- Job: the driving side of a slip clutch that saves a toy's waist gears when a child twists the body. It must slip alike in both directions, at 0.022 N·m.
- Runs free on a fixed 2 mm steel pin, at about 125 rpm.
- Driven by a 10-tooth pinion, module 0.5, profile shift +0.3, 11.5 mm away; reduction 3.6:1.
- Clutch spring: an acetal ring, 12.8 mm outside and 1.9 mm high, on the same axis. It has two opposite V-shaped noses, each spanning 12° at 6.78 mm radius and ending at 7.03 mm. The ring and the 10 mm flange that it drives enter from below.
- Axial room: 3.8 mm between a gear below and a cover above.
- Greased; 100,000 a year.

The spring ring can sit inside the gear, so the clutch needs no height of its own. The ratio gives 36 teeth on an 18 mm pitch circle, and a profile shift of -0.3 suits the pinion.

A recess 2.05 mm deep takes the ring from below. Its wall has 30 V notches: 12° is the span of a nose, and an even number lets both opposite noses seat together. The notches run from 6.8 to 7.05 mm radius, 0.02 mm clear of the noses. Their flanks are symmetric, so the clutch slips equally either way.

Between notch and tooth root 1.17 mm remains, and the web above is 1.15 mm, so the walls match and the moulding stays round. The wheel is 3.2 mm high in its 3.8 mm space.

Acetal takes the rubbing of the noses in grease. The gate's stub lies in a 0.4 mm well in the top, below the face that may rub on the cover.

The part in CadQuery (millimetres):

```python
"""Clutch wheel."""

import math
import cadquery as cq

GEAR_BORE = 2.1
MODULE, SHIFT, BACKLASH = 0.5, 0.3, 0.1
GATE_WELL = 0.4
WEB_GATE = (2.7, 0)
CLUTCH_WHEEL = 36
CLUTCH_FACE = 3.2
WAIST_CLUTCH = dict(notches=30, notch=6.8, deep=0.25)  # slips at 0.022 N m, which is 0.12 N m at the waist
CLUTCH_ROOM = 2.05


def polar(r, angle):
    return r * math.cos(math.radians(angle)), r * math.sin(math.radians(angle))


def teeth(count, shift, addendum=0.92):
    """The outline of an involute spur gear of 20 degrees."""
    pitch, pressure = MODULE * count / 2, math.radians(20)
    base, root, tip = pitch * math.cos(pressure), pitch + MODULE * (shift - 1.25), pitch + MODULE * (shift + addendum)
    thick = MODULE * (math.pi / 2 + 2 * shift * math.tan(pressure)) - BACKLASH / 2
    involute = lambda r: math.tan(a := math.acos(min(base / r, 1))) - a
    half = lambda r: math.degrees(thick / (2 * pitch) + involute(pitch) - involute(r))
    at = lambda r, side, tooth: polar(r, tooth * 360 / count + side * half(r))
    foot = max(base, root)
    middle = (foot + tip) / 2
    wire = cq.Workplane("XY").moveTo(*at(root, -1, 0))
    for k in range(count):
        if k:
            wire = wire.lineTo(*at(root, -1, k))
        if foot > root:
            wire = wire.lineTo(*at(foot, -1, k))
        wire = (
            wire.threePointArc(at(middle, -1, k), at(tip, -1, k))
            .lineTo(*at(tip, 1, k))
            .threePointArc(at(middle, 1, k), at(foot, 1, k))
        )
        if foot > root:
            wire = wire.lineTo(*at(root, 1, k))
    return wire.close()


def gate_well(at, face):
    return cq.Workplane(obj=cq.Solid.makeCone(0.9, 0.8, GATE_WELL, cq.Vector(*at, face), cq.Vector(0, 0, -1)))


clutch = WAIST_CLUTCH
count = CLUTCH_WHEEL

notches = [
    polar(clutch["notch"] + clutch["deep"] * (1 - k % 2), k * 180 / clutch["notches"])
    for k in range(2 * clutch["notches"])
]

wheel = (
    teeth(count, -SHIFT)
    .extrude(CLUTCH_FACE)
    .cut(cq.Workplane("XY").polyline(notches).close().extrude(CLUTCH_ROOM))
    .faces(">Z")
    .workplane(origin=(0, 0, 0))
    .hole(GEAR_BORE)
    .cut(gate_well(WEB_GATE, CLUTCH_FACE))
)

result = wheel
```
